This is the output half of a reducer's turning carrier. Heights start at its output face.

A robot link bolts there: 29 mm pilot, 8 deep; six M10 on 55 mm and twelve M6 on 90 mm, with 12 mm of thread. A 28 × 7 cap seals the centre behind the pilot. A seal lip runs on 113 mm diameter at 14.7 mm. A main bearing ring, bore 94, sits from 18 to 27.5 mm. Two bearing cups, 32 × 8, sit 27 mm either side of the axis, backs at 18 mm; a puller must get behind them.

Discs orbit by 0.9 mm between 28 and 46 mm. Each has six 18.5 mm windows at 36 mm radius, at 54, 90 and 126° from the cup line and opposite. Through them, four M8 bolts and two 8 mm dowels, in the middle windows, hold the other half at 46.5 mm, one way round only. It passes on 417 N m of the 833 N m total; the link tilts with 882 N m. We need 3,000 yearly.

Only the windows give a way to the other half, so six 16 mm posts stand on the disc. A post has 1.25 mm round it in a centred window, and 0.35 mm when the disc has moved 0.9 mm. At 417 N m each post takes 417 / (6 × 0.036) = 1.9 kN, which bends it to about 50 MPa.

Disc and posts are one forging in 42CrMo4. It comes with two ridges, from which the posts are milled, so less steel is cut away than from a plain block. Post roots have 1 mm fillets.

The bearing seat is 94.02 mm and the cup bores 31.98 mm, for press fits, with reliefs for the grinding wheel. A slot 1.5 mm deep and 31 mm long lets puller claws behind each cup. The seal track ends in a 30° cone that leads the lip on. A waisted hollow between the cup bores holds grease. One dowel hole stands 1 mm further in, so the halves fit one way only.

The part in FreeCAD (millimetres):

```python
"""Output carrier."""

import FreeCAD as App
import Part
from FreeCAD import Vector
from math import cos, hypot, radians, sin, sqrt, tan

OUTPUT_D = 113
FACE_D, FACE_RISE, RIM_FALL = 105, 0.2, 0.6  # raised joint face inside a bevelled rim
INNER_HOLES, INNER_M, INNER_PCD, INNER_MOUTH = 6, 10, 55, 10.4
OUTER_HOLES, OUTER_M, OUTER_PCD, OUTER_MOUTH = 12, 6, 90, 6.6
PILOT_D = 29  # H8, for the spigot of the robot's link
INNER_DEPTH, OUTER_DEPTH, PILOT_DEPTH = 12, 12, 8  # full threads and pilot bore
EDGE, LEAD = 0.3, 0.5  # broken edge, lead-in
RELIEF_W, RELIEF_DEPTH = 1.5, 0.3  # wheel run-out at a ground shoulder
THREADS = {5: (0.8, 4.2), 6: (1, 5), 8: (1.25, 6.8), 10: (1.5, 8.5)}  # ISO 261: pitch, tap drill
DRILL_POINT, REAM_ROOM, TAP_ROOM = 140, 1, 3  # degrees; drilled past the end of a blind reamed hole, and of a blind thread
STRIP_T = 0.5  # washers and shims
BAND_Z, BAND_W = 28, 18  # the grooved band of the case
BAND_BACK_Z = BAND_Z + BAND_W
MAIN_BORE = 94
MAIN_INNER_W = 10
MAIN_GRIP = 0.02  # the main bearing's seat, m5
TRACK_LEAD, TRACK_LEAD_ANGLE = 2.5, 30  # the track enters the seal from its dry side on this cone; a spare seal goes on over a sleeve
CAP_D, CAP_W = 28, 7  # closes the centre hole behind the pilot
CRANKS, CRANK_R = 2, 27
DISC_GAP = 0.5  # from the band to each carrier half and to its main bearing's inner ring
SHOULDER_Z, CARRIER_BACK_Z = BAND_Z - MAIN_INNER_W, BAND_Z - DISC_GAP
PLATE_Z = BAND_BACK_Z + DISC_GAP
CLAW_SLOT_W, CLAW_SLOT_L, CLAW_SLOT_DEPTH = 10, 31, 1.5  # a puller's claws get behind each cup
POST_D, POST_R, POST_SPREAD, POST_FILLET = 16, 36, 36, 1  # three posts each side of the cranks
DOWEL_ANGLES = (90, 270)
BOLT_ANGLES = tuple(a + side * POST_SPREAD for a in DOWEL_ANGLES for side in (-1, 1))
BOLT_M = 8
BOLT_THREAD = 16
DOWEL_D = 8
DOWEL_DEPTH = 10
DOWEL_HOLE_D, DOWEL_DRILL = 7.99, 7.8  # N7, tight on every dowel
DOWEL_OFFSET = 1  # one dowel stands further in, so that the halves fit only as they were ground together
CENTRE_D = 15
HOLLOW_D, HOLLOW_FILLET, BOSS_D = 51, 5.5, 38  # the grease room between posts and crank bosses
TAPER_OD = 32
TAPER_W = 9.5
CUP_GRIP = 0.02
CUP_RELIEF_W = 1
FRONT_CUP_Z = BAND_Z - STRIP_T - TAPER_W


def polar(r, angle):
    return r * cos(radians(angle)), r * sin(radians(angle))


def circle_of(count, pcd, start=0.0):
    return [polar(pcd / 2, start + 360 * k / count) for k in range(count)]


INNER_SPOTS = circle_of(INNER_HOLES, INNER_PCD, 180 / INNER_HOLES)
OUTER_SPOTS = circle_of(OUTER_HOLES, OUTER_PCD, 180 / OUTER_HOLES)
CRANK_SPOTS = circle_of(CRANKS, 2 * CRANK_R)
BOLT_SPOTS = [polar(POST_R, a) for a in BOLT_ANGLES]
DOWEL_SPOTS = [polar(r, a) for r, a in zip((POST_R, POST_R - DOWEL_OFFSET), DOWEL_ANGLES)]
POST_SPOTS = [polar(POST_R, a) for a in BOLT_ANGLES + DOWEL_ANGLES]


def chamfered(corners):
    """The (diameter, z) points of a section, with each chamfer cut."""
    points = []
    for k, (d, z, *size) in enumerate(corners):
        if not size:
            points.append((d, z))
            continue
        for other_d, other_z, *_ in (corners[k - 1], corners[(k + 1) % len(corners)]):
            share = size[0] / hypot((other_d - d) / 2, other_z - z)
            points.append((d + (other_d - d) * share, z + (other_z - z) * share))
    return points


def turned(corners):
    """The solid that a half section is revolved to."""
    points = [Vector(d / 2, 0, z) for d, z in chamfered(corners)]
    face = Part.Face(Part.makePolygon(points + points[:1]))
    return face.revolve(Vector(0, 0, 0), Vector(0, 0, 1), 360)


def rims(part, d, z):
    """The round edges of that diameter at that station."""
    return [e for e in part.Edges if isinstance(e.Curve, Part.Circle)
            and abs(2 * e.Curve.Radius - d) < 1e-3 and abs(e.Curve.Center.z - z) < 1e-3]


def cylinders(spots, d, z, height):
    return [Part.makeCylinder(d / 2, height, Vector(x, y, z)) for x, y in spots]


def point_depth(d):
    return d / 2 / tan(radians(DRILL_POINT / 2))


def blind_hole(d, depth, drill, drilled, mouth):
    """A countersunk hole from z = 0 upward, tapped or reamed to d, that ends in its drill's point."""
    return turned([(0, 0), (mouth, 0), (d, (mouth - d) / 2), (d, depth), (drill, depth), (drill, drilled),
                   (0, drilled + point_depth(drill))])


def tapped_hole(m, depth, mouth):
    return blind_hole(m, depth, THREADS[m][1], depth + TAP_ROOM, mouth)


def dowel_hole(depth):
    return blind_hole(DOWEL_HOLE_D, depth, DOWEL_DRILL, depth + REAM_ROOM, DOWEL_D + 2 * LEAD)


def hollow_outline():
    """The waisted grease room in the middle of each carrier half."""
    room_r, boss_r = HOLLOW_D / 2, BOSS_D / 2
    # centre of the corner fillet, inside the room's circle and outside the boss
    to_middle, to_crank = room_r - HOLLOW_FILLET, boss_r + HOLLOW_FILLET
    x = (to_middle ** 2 - to_crank ** 2 + CRANK_R ** 2) / (2 * CRANK_R)
    centre = Vector(x, sqrt(to_middle ** 2 - x ** 2), 0)
    outward = centre * (1 / to_middle)
    inward = (Vector(CRANK_R, 0, 0) - centre) * (1 / to_crank)
    on_room = centre + outward * HOLLOW_FILLET
    on_boss = centre + inward * HOLLOW_FILLET
    between = centre + (outward + inward).normalize() * HOLLOW_FILLET

    def flipped(p, sx, sy):
        return Vector(sx * p.x, sy * p.y, 0)

    arcs = []
    for s in (1, -1):  # half the outline each, counterclockwise
        arcs += [
            Part.Arc(flipped(on_room, s, s), Vector(0, s * room_r, 0), flipped(on_room, -s, s)),
            Part.Arc(flipped(on_room, -s, s), flipped(between, -s, s), flipped(on_boss, -s, s)),
            Part.Arc(flipped(on_boss, -s, s), Vector(-s * (CRANK_R - boss_r), 0, 0), flipped(on_boss, -s, -s)),
            Part.Arc(flipped(on_boss, -s, -s), flipped(between, -s, -s), flipped(on_room, -s, -s))]
    return Part.Face(Part.Wire([arc.toShape() for arc in arcs]))


def slot_outline(length, width):
    """A slot along x, with round ends."""
    h, r = (length - width) / 2, width / 2
    return Part.Face(Part.Wire([
        Part.LineSegment(Vector(-h, -r, 0), Vector(h, -r, 0)).toShape(),
        Part.Arc(Vector(h, -r, 0), Vector(h + r, 0, 0), Vector(h, r, 0)).toShape(),
        Part.LineSegment(Vector(h, r, 0), Vector(-h, r, 0)).toShape(),
        Part.Arc(Vector(-h, r, 0), Vector(-h - r, 0, 0), Vector(-h, -r, 0)).toShape()]))


SEAT_D, SEAT_RELIEF_D = MAIN_BORE + MAIN_GRIP, MAIN_BORE - 2 * RELIEF_DEPTH
CUP_SEAT_D, CUP_RELIEF_D = TAPER_OD - CUP_GRIP, TAPER_OD + 2 * RELIEF_DEPTH
CAP_BACK_Z = PILOT_DEPTH + CAP_W
TRACK_END_Z, TRACK_LEAD_D = SHOULDER_Z - TRACK_LEAD, OUTPUT_D - 2 * TRACK_LEAD * tan(radians(TRACK_LEAD_ANGLE))
CARRIER_SECTION = [
    # joint face, bevelled rim and the seal's track
    (PILOT_D, 0, EDGE), (FACE_D, 0), (FACE_D + 2 * FACE_RISE, FACE_RISE), (OUTPUT_D, RIM_FALL, EDGE), (OUTPUT_D, TRACK_END_Z),
    # the lip's lead-in, bearing seat, centre hole and the cap's seat
    (TRACK_LEAD_D, SHOULDER_Z), (SEAT_RELIEF_D, SHOULDER_Z), (SEAT_RELIEF_D, SHOULDER_Z + RELIEF_W), (SEAT_D, SHOULDER_Z + RELIEF_W),
    (SEAT_D, CARRIER_BACK_Z, LEAD), (CENTRE_D, CARRIER_BACK_Z), (CENTRE_D, CAP_BACK_Z), (CAP_D, CAP_BACK_Z), (CAP_D, PILOT_DEPTH + 1),
    (PILOT_D, PILOT_DEPTH)]

carrier = turned(CARRIER_SECTION)

# posts
posts = cylinders(POST_SPOTS, POST_D, CARRIER_BACK_Z, PLATE_Z - CARRIER_BACK_Z)
carrier = carrier.multiFuse(posts).removeSplitter()
carrier = carrier.makeFillet(POST_FILLET, rims(carrier, POST_D, CARRIER_BACK_Z))

# grease room and blind crank bores
room = hollow_outline().translated(Vector(0, 0, FRONT_CUP_Z)).extrude(Vector(0, 0, CARRIER_BACK_Z - FRONT_CUP_Z))
bores = cylinders(CRANK_SPOTS, CUP_SEAT_D, FRONT_CUP_Z, CARRIER_BACK_Z - FRONT_CUP_Z)
carrier = carrier.cut([room] + bores)
carrier = carrier.makeChamfer(LEAD, rims(carrier, CUP_SEAT_D, CARRIER_BACK_Z))

# wheel relief
carrier = carrier.cut(cylinders(CRANK_SPOTS, CUP_RELIEF_D, FRONT_CUP_Z, CUP_RELIEF_W))

claw_slot = slot_outline(CLAW_SLOT_L, CLAW_SLOT_W).extrude(Vector(0, 0, CLAW_SLOT_DEPTH))
carrier = carrier.cut([claw_slot.translated(Vector(x, y, FRONT_CUP_Z - CLAW_SLOT_DEPTH)) for x, y in CRANK_SPOTS])

holes = []
for spots, hole in ((INNER_SPOTS, tapped_hole(INNER_M, INNER_DEPTH, INNER_MOUTH)),
                    (OUTER_SPOTS, tapped_hole(OUTER_M, OUTER_DEPTH, OUTER_MOUTH))):
    holes += [hole.translated(Vector(x, y, 0)) for x, y in spots]
for spots, hole in ((BOLT_SPOTS, tapped_hole(BOLT_M, BOLT_THREAD, BOLT_M + 2 * EDGE)),
                    (DOWEL_SPOTS, dowel_hole(DOWEL_DEPTH))):
    downward = hole.rotated(Vector(0, 0, 0), Vector(1, 0, 0), 180)
    holes += [downward.translated(Vector(x, y, PLATE_Z)) for x, y in spots]
carrier = carrier.cut(holes)

result = carrier.removeSplitter()
Part.show(result)
```
